Please design the lid for the front float box of a hull-cleaning robot. The box floods each time the robot is dipped, so air has to get out at the top.

With y aft from the robot's middle and z up from the cleaned hull, the box underneath has a front face at y = -220.5, a level top at z = 328.5, and a back that falls at 60° through y = -67.3, z = 314.3 to about z = 282. Its two edges are rounded by 22.5 and 30.5 mm. End plates stand 324 mm apart.

Pilot holes wait in the front face at x = ±44 and ±137, z = 298, and in the top at x = ±155, y = -103. A cable gland comes out at the front, and a space 48 mm wide at the middle must stay open for it from z = 293 upward.

The crew handles it daily, with wet hands. 50 a year.

One sheet of 1.5 mm aluminium 5052 with two bends covers front, top and back. This alloy bends well and stands sea water.

The inside bend radii are 20.5 and 28.5 mm, each 2 mm tighter than the box's edges. The sheet therefore rests on the flat faces and not on the corners. It is 323.6 mm wide, which leaves 0.2 mm at each end plate.

Ten slots of 35 x 2 mm across the top let air out as the box floods. Eight more, 2.5 mm wide, run round the front bend. The 48 mm opening for the gland starts at z = 293 and runs up round the same bend, with a 5 mm strip of sheet left below it that ties both halves of the front together.

Four 4 mm holes in front and two of 3.2 mm on top take the screws. Drain holes at the ends of the front, at x = ±151, z = 292, would lie against the box's solid front face and drain nothing, so the lid has none. All cut edges are broken by 0.3 mm, because hands touch them. The sheet's four outer corners would still cut a wet hand if they were left square, so they are rounded by 3 mm.

The model, in build123d:

```python
"""Front hood."""

from build123d import *

SIDES = (-1, 1)  # the robot's right and left
UP = (0, 0, 1)
FORE = (0, -1, 0)
AFT = (0, 1, 0)
END_PLAY = 0.2
BOX_X = 162
SHEET_T = 1.5
BOX_TOP = 330
EDGE_BREAK = 0.3  # on the hoods, which are handled
CORNER_R = 3  # on the sheet's outer corners, which would cut a wet hand
FRONT_EDGE, FRONT_RUNS = (-222, 288), [(20, 90, 20.5), (108, 60, 28.5), (38, 0, 0)]  # flat, then bend and inside radius
REAR_EDGE = (212, 295)
HOOD_SCREW_X, HOOD_SCREW_Z = (-137, -44, 44, 137), (298, 302)
LID_SCREW_X = 155
LID_SCREW_Y = (-103, 178)
SLOTS, SLOT_PITCH, SLOT_Y, SLOT_L, SLOT_W, NOSE_SLOT_W = 10, 32.5, -170.5, 35, 2, 2.5
NOTCH_W, NOTCH_Z, NOSE_RUNOUT = 48, 293, 0.5  # the nose's slots and notch run so far past its bend


def facing(point, way, x_dir=None):
    """A place whose z axis points along way."""
    return Location(Plane(origin=point, x_dir=x_dir, z_dir=way))


def on(z, points, way=UP):
    """Places at the height z."""
    return [facing((x, y, z), way, (1, 0, 0)) for x, y in points]


def block(x0, x1, y0, y1, z0, z1, mode=Mode.ADD):
    with Locations(((x0 + x1) / 2, (y0 + y1) / 2, (z0 + z1) / 2)):
        Box(abs(x1 - x0), abs(y1 - y0), abs(z1 - z0), mode=mode)


def bosses(places, d, depth, mode=Mode.ADD):
    """Round bosses that reach from each place down its z axis."""
    with Locations(*places):
        Cylinder(d / 2, depth, align=(Align.CENTER, Align.CENTER, Align.MAX), mode=mode)


def holes(places, d, depth):
    bosses(places, d, depth, Mode.SUBTRACT)


def folded(edge, runs, inset):
    """The lines and arcs of a float hood in y and z, inset under its outer face."""
    hand = 1 if edge[0] < 0 else -1
    here, heading, path = Vector(edge[0] + hand * inset, edge[1]), Vector(0, 1), []
    for flat, angle, radius in runs:
        path.append((here, here + heading * flat))
        here = path[-1][-1]
        if angle:
            arm = heading.rotate(Axis.Z, hand * 90) * (radius + SHEET_T - inset)
            path.append(tuple(here - arm + arm.rotate(Axis.Z, -hand * angle * k / 2) for k in range(3)))
            here, heading = path[-1][-1], heading.rotate(Axis.Z, -hand * angle)
    return path


def closed(path, plane):
    """A face inside a chain of lines (two points) and arcs (three)."""
    with BuildSketch(plane) as sketch:
        with BuildLine():
            for piece, following in zip(path, [*path[1:], path[0]]):
                Line(*piece) if len(piece) == 2 else ThreePointArc(*piece)
                if (Vector(piece[-1]) - Vector(following[0])).length > 1e-6:
                    Line(piece[-1], following[0])
        make_face()
    return sketch.sketch


def hood_screws(end, inset=0):
    y = (FRONT_EDGE[0] + inset, REAR_EDGE[0] - inset)[end]
    return [facing((x, y, HOOD_SCREW_Z[end]), (FORE, AFT)[end]) for x in HOOD_SCREW_X]


def lid_screws(end, inset=0):
    return on(BOX_TOP - inset, [(s * LID_SCREW_X, LID_SCREW_Y[end]) for s in SIDES])


def hood(end, edge, runs):
    path = [*folded(edge, runs, 0), *[piece[::-1] for piece in folded(edge, runs, SHEET_T)[::-1]]]
    with BuildPart() as sheet:
        extrude(closed(path, Plane.YZ), BOX_X - END_PLAY, both=True)
        fillet([e for e in sheet.edges() if abs(e.length - SHEET_T) < 0.01], CORNER_R)  # before the holes, whose seams are as short
        holes(hood_screws(end), 4, SHEET_T)
        holes(lid_screws(end), 3.2, SHEET_T)
    return sheet.part


def brushed(sheet):
    """A hood with both edges of every cut broken."""
    with BuildPart() as broken:
        add(sheet)
        cuts = [face for face in broken.faces() if face.area < SHEET_T * sum(edge.length for edge in face.edges()) / 2]
        chamfer([edge for face in cuts for edge in face.edges() if abs(edge.length - SHEET_T) > 0.01], EDGE_BREAK)
    return broken.part


SLOT_X = [(k - (SLOTS - 1) / 2) * SLOT_PITCH for k in range(SLOTS)]
NOSE_SLOT_X = [x for x in SLOT_X if abs(x) > NOTCH_W / 2]

flat, angle, radius = FRONT_RUNS[0]
back, low = FRONT_EDGE[0] + radius + SHEET_T + NOSE_RUNOUT, FRONT_EDGE[1] + flat - NOSE_RUNOUT
with BuildPart() as sheet:
    add(hood(0, FRONT_EDGE, FRONT_RUNS))
    with BuildSketch(Plane.XY.offset(BOX_TOP)):
        with Locations(*[(x, SLOT_Y) for x in SLOT_X]):
            SlotOverall(SLOT_L, SLOT_W, rotation=90)
    extrude(amount=-SHEET_T, mode=Mode.SUBTRACT)
    for x in NOSE_SLOT_X:
        block(x - NOSE_SLOT_W / 2, x + NOSE_SLOT_W / 2, FRONT_EDGE[0], back, low, BOX_TOP, Mode.SUBTRACT)
    block(-NOTCH_W / 2, NOTCH_W / 2, FRONT_EDGE[0], back, NOTCH_Z, BOX_TOP, Mode.SUBTRACT)

result = brushed(sheet.part)
```
